- Encloses the motor of a robot joint, holds the rotor's rear bearing and is clamped between gear housing and arm link.
- All depths run rearward from the face that meets the gear housing.
- Gear housing: a 60.34 mm tube reaches 11.4 mm in; behind it lie gear parts 60 mm across, to 20.9. A skirt of 84.6 mm bore surrounds the first 4.8 mm.
- Link: its face lies at 5, with a 68 mm bore.
- Eight M3 screws on a 77 mm circle, first at 22.5°, pass through into the link. Two more M3 from the housing end here, at 0° and 180°. A 3 mm dowel at 45° locates all three parts.
- Stator: 60 mm across, 29.7 to 42.7; windings reach 47.2. Air gap 0.6 mm. Three leads leave rearward at 25.75 mm radius, −40°.
- Bearing 24 × 5 at 44.7, with a 0.5 mm wave washer behind it; its outer ring must slide.
- Brake face at 51.2: three M2 on a 44 mm circle from 20°, and three M2.5 standoffs at 22.5 mm radius, at 0°, 90° and 210°.
- Loads: 75 N m through the clamped joint; motor heat must reach the link. 1600 a year.

The air gap is only 0.6 mm, so stator bore, bearing seat and housing fit must share one axis. Turning gives that. 6061-T6 also leads the motor's heat to the link.

The stator is bonded in a 60 mm bore against a 1 mm shoulder at 42.7. Ahead of it the bore is 60.4 mm: the stator slides in freely, the gear parts clear it, and only the housing's tube centres the can.

The wall is 2 mm round the stator, so the outside is 64 mm and passes the link's bore with 2 mm to spare. A 5 mm flange takes the clamping, and a 67.94 mm spigot, 6 mm long, centres the can in the link.

The 3 mm floor starts 1 mm behind the windings. The bearing needs more depth, so a 30 mm boss rises inside the winding. Its 24.01 mm seat lets the outer ring slide under the washer. A 12 × 4.5 mm slot passes the leads.

The model, in build123d:

```python
"""Medium motor can. z = 0 is the joint's output face; the face that meets the gear housing lies at z = -25, and rearward is -z."""

import math
from types import SimpleNamespace
from build123d import *

LARGE = SimpleNamespace(size=20, d=92, band=36, n=8, mount_pcd=82, mount_m=4, mount_screw=40, seat=74, pilot=30, link_pcd=42,
                        roller_d=70, roller_w=12, race=52, roller_pcd=62, gear_d=70, gear_w=7.5, gear_pcd=62, gear_pilot=(54, 3), pitch_d=50.8,
                        cup=21.3, boss=32, cup_bore=16, cup_pcd=24, cup_m=5, cup_n=8, gear_n=16, stack_at=10.5, stack=15, winding=5, stator_bore=51, rotor_bore=40,
                        brake=56, brake_pcd=50, notch=(-45, 13), rated=52, peak=107, motor=1.05, hold=1.3, amps=12, fuse=10, grams=(136, 38, 87, 255, 98, 180, 150, 110, 16))
MEDIUM = SimpleNamespace(size=17, d=87, band=30, n=8, mount_pcd=77, mount_m=3, mount_screw=35, seat=68, pilot=26, link_pcd=36,
                         roller_d=64, roller_w=11, race=46, roller_pcd=56, gear_d=60, gear_w=6.5, gear_pcd=54, gear_pilot=(48, 2.5), pitch_d=43.2,
                         cup=21.4, boss=27.2, cup_bore=12, cup_pcd=19, cup_m=5, cup_n=6, gear_n=16, stack_at=11.8, stack=13, winding=4.5, stator_bore=43, rotor_bore=33,
                         brake=50, brake_pcd=44, notch=(90, 18), rated=31, peak=70, motor=0.62, hold=0.75, amps=7, fuse=6.3, grams=(81, 30, 48, 168, 66, 122, 118, 80, 16))
SLIP = 0.06  # off each spigot that is pushed in by hand
PIN_PRESS = 0.02
FLANGE_T = 4
CAN_FLANGE, CAN_WALL, CAN_FLOOR = 5, 2, 3
CAN_BOSS, CAN_BOSS_D = 6.5, 30  # holds the rear bearing, inside the winding's head
CAN_RELIEF = 0.4  # the can's mouth passes over toothed ring and bearing plate, and is centred by the housing alone
SHIELD_WEB = 0.8
RETAINER_T = 2
BALL_OD = 24
BALL_W = 5
BALL_SEAT, BALL_SHOULDER = BALL_OD + 0.01, 21  # H7: the rear outer ring slides under the wave washer's preload, and the can draws off for service
SEAL_W = 3
WAVE_T = 0.5
BRAKE_SCREW = 20
SPACER_H = 19
SPACER_R = 22.5
SPACER_ANGLES = (0, 90, 210)
HEAT_X = (-7, 10)
HEAT_PITCH = 8
HEAT_SCREW_Y = 31.2
MOTOR_LEAD = -40
LEAD_SLOT_L, LEAD_SLOT_W = 12, 4.5
PITCH = {2: 0.4, 2.5: 0.45, 3: 0.5, 4: 0.7, 5: 0.8, 6: 1, 9: 0.5, 12: 1, 16: 1, 20: 1}
CLEARANCE = {2: 2.4, 2.5: 2.9, 3: 3.4, 4: 4.5, 5: 5.5, 6: 6.6}


def spaced(count, start=0):
    return [start + 360 * k / count for k in range(count)]


def ring(radius, angles, z, below=False):
    """Places on a circle; z of each looks out of the face."""
    return [Rot(0, 0, a) * Pos(radius, 0, z) * Rot(180 * below, 0, 0) for a in angles]


def holes(places, d, depth, kind="drill", blind=False, bore=None, sink=None):
    """A row of a piece's hole table. kind: drill, ream or tap; bore: diameter and depth of a counterbore; sink: diameter of a countersink."""
    return SimpleNamespace(places=places, d=d, depth=depth, kind=kind, blind=blind, bore=bore, sink=sink)


def drilled_depth(row):
    return row.depth + row.blind * {"tap": 3 * PITCH.get(row.d, 0), "ream": 1, "drill": 0}[row.kind]


def drill(table):
    """Cuts a hole table into the piece that is being built."""
    for row in table:
        with Locations(*row.places):
            add(hole_tool(row), mode=Mode.SUBTRACT)


def hole_tool(row):
    core = (row.d - PITCH[row.d] * (row.kind == "tap")) / 2 if row.d in PITCH else row.d / 2
    mouth = [(row.bore[0] / 2, 0), (row.bore[0] / 2, -row.bore[1]), (row.d / 2, -row.bore[1])] if row.bore else \
        [(row.sink / 2, 0), (row.d / 2, (row.d - row.sink) / 2)] if row.sink else [(row.d / 2, 0)]
    floor = [(0, -row.depth)]
    if row.blind:
        core -= 0.1 * (row.kind == "ream")
        floor = [(core, -row.depth), (core, -drilled_depth(row))] * (row.kind != "drill") + [(0, -drilled_depth(row) - 0.364 * core)]
    return turned([(0, 0), *mouth, (row.d / 2, -row.depth), *floor])


def corners(profile):
    """A profile of (radius, z) with its chamfers, given as a third number, worked out."""
    out = []
    for before, (r, z, *cut), after in zip(profile[-1:] + profile, profile, profile[1:] + profile):
        for other in (before, after) if cut else ():
            share = cut[0] / math.hypot(other[0] - r, other[1] - z)
            out.append((r + (other[0] - r) * share, z + (other[1] - z) * share))
        out += [] if cut else [(r, z)]
    return out


def turned(profile):
    with BuildPart() as part:
        with BuildSketch(Plane.XZ):
            with BuildLine():
                Polyline(*corners(profile), close=True)
            make_face()
        revolve(axis=Axis.Z)
    return part.part


def depths(j):
    """How far each station lies behind the output face."""
    z = SimpleNamespace(roller=FLANGE_T + j.roller_w, can=j.band - CAN_FLANGE)
    z.gear = z.roller + j.cup
    z.plate = z.gear + j.gear_w
    z.collar = z.plate + SEAL_W + SHIELD_WEB + BALL_W
    z.hub = z.collar + RETAINER_T + 1
    z.stack = z.plate + j.stack_at
    z.stack_end = z.stack + j.stack
    z.floor = z.stack_end + j.winding + 1
    z.rear = z.floor + CAN_FLOOR
    z.boss = z.rear - CAN_BOSS
    z.board = z.rear + SPACER_H
    z.mount_head = j.mount_m + 1
    z.can_head = j.band - 25.5
    return z


def screw_angles(j):
    return spaced(j.n, 180 / j.n)


def clock_pin(j, z, below=False):
    return ring(j.mount_pcd / 2, [360 / j.n], z, below)


def lead_radius(j):
    return (j.gear_d + j.stator_bore) / 4


def motor_can_profile(j):
    z, bore, flange, pilot = depths(j), j.gear_d / 2, j.d / 2 - 1.4, (j.seat - SLIP) / 2
    outside, mouth = min(bore + CAN_WALL, j.seat / 2 - 0.3), bore + CAN_RELIEF / 2
    return [(mouth, -z.can, 0.5), (flange, -z.can, 0.4), (flange, -j.band, 0.3), (pilot, -j.band), (pilot, -j.band - 6), (outside, -j.band - 9), (outside, -z.rear, 0.5),
            (BALL_SHOULDER / 2, -z.rear), (BALL_SHOULDER / 2, -z.boss - BALL_W - WAVE_T), (BALL_SEAT / 2, -z.boss - BALL_W - WAVE_T), (BALL_SEAT / 2, -z.boss, 0.3),
            (CAN_BOSS_D / 2, -z.boss), (CAN_BOSS_D / 2, -z.floor), (bore - 1, -z.floor), (bore - 1, -z.stack_end), (bore, -z.stack_end), (bore, 1 - z.stack), (mouth, 2 - z.stack)]


def motor_can_holes(j):
    rear = -depths(j).rear
    front = -depths(j).can
    bridge = [Pos(x, -y, rear) * Rot(180, 0, 0) for x, y in heat_screws() if j is LARGE]
    return [holes(ring(j.mount_pcd / 2, screw_angles(j), front), CLEARANCE[j.mount_m], CAN_FLANGE), holes(ring(j.mount_pcd / 2, spaced(2), front), 3, CAN_FLANGE, "tap"),
            holes(ring(SPACER_R, SPACER_ANGLES, rear, True), 2.5, CAN_FLOOR, "tap"), holes(ring(j.brake_pcd / 2, spaced(3, BRAKE_SCREW), rear, True) + bridge, 2, CAN_FLOOR, "tap"),
            holes(clock_pin(j, front), 3 - PIN_PRESS, CAN_FLANGE, "ream")]


def heat_screws():
    return [((sum(HEAT_X) + side * HEAT_PITCH) / 2, HEAT_SCREW_Y) for side in (1, -1)]


j = MEDIUM

with BuildPart() as can:
    add(turned(motor_can_profile(j)))
    drill(motor_can_holes(j))
    with BuildSketch(*ring(lead_radius(j), [MOTOR_LEAD], -depths(j).floor)):
        SlotOverall(LEAD_SLOT_L, LEAD_SLOT_W, rotation=90)
    extrude(amount=-CAN_FLOOR, mode=Mode.SUBTRACT)

result = can.part
```
